Design the member that ties two box posts together at the top and takes the screws of the lid plate. The posts are steel angle, 25 x 25 x 3 mm, with their heels on the outer corners, 276 mm apart over the outsides. Their tops are level, and the plate's underside lies 3 mm above them.

Measured from the outer corner of a post, each of the two M6 plate screws sits 17 mm along the rail and 14 mm in from the side. The plate has 7.5 mm holes, is 6 mm thick and can only be reached from above, so the thread must be captive.

The plate weighs 0.7 kg, and an operator may push it up with 50 N. A pulse coil fires inside the box with its axis vertical, so this member must not reach across to the opposite side. Annual need: 80.

With 3 mm between the posts and the plate, flat bar fits exactly. I use S235, 25 x 3 mm and 276 mm long, sawn square. It lies on the posts' ends, covers their full 25 mm corners, and is welded there and painted.

A 3 mm bar is too thin for a good M6 thread, so each screw gets a self-clinching nut pressed into an 8.7 mm hole before welding. The holes are 242 mm apart and 1.5 mm off the bar's centreline, which puts them 14 mm from the outer edge. The nuts hang inside the posts' corners, clear of both flanges.

The 50 N push divides over the plate's screws. Each lies within a post's 25 mm corner, so the load goes almost straight into the post and the long middle of the bar hardly bends.

The bar runs along one side only. It closes no metal ring round the vertical coil axis.

The model, in FreeCAD:

```python
"""Top rail. Flat bar that lies on two posts.

The origin is the middle of its underside; +X points out of the box.
"""

import FreeCAD as App
import Part
from FreeCAD import Vector

CLINCH_HOLE = 8.7  # for M6 self-clinching nuts
ANGLE, ANGLE_T = 25, 3  # the posts' angle; the bar is as wide and as thick
FRAME_W = 288
FRAME_D = 276
TOP_SCREW_X, TOP_SCREW_Y = 130, 121
SIDES = (-1, 1)
TOP_RAIL_X = (FRAME_W - ANGLE) / 2

rail = Part.makeBox(ANGLE, FRAME_D, ANGLE_T, Vector(-ANGLE / 2, -FRAME_D / 2, 0))
for j in SIDES:
    hole = Part.makeCylinder(
        CLINCH_HOLE / 2,
        ANGLE_T + 2,
        Vector(TOP_SCREW_X - TOP_RAIL_X, j * TOP_SCREW_Y, -1),
    )
    rail = rail.cut(hole)

result = rail
Part.show(result)
```
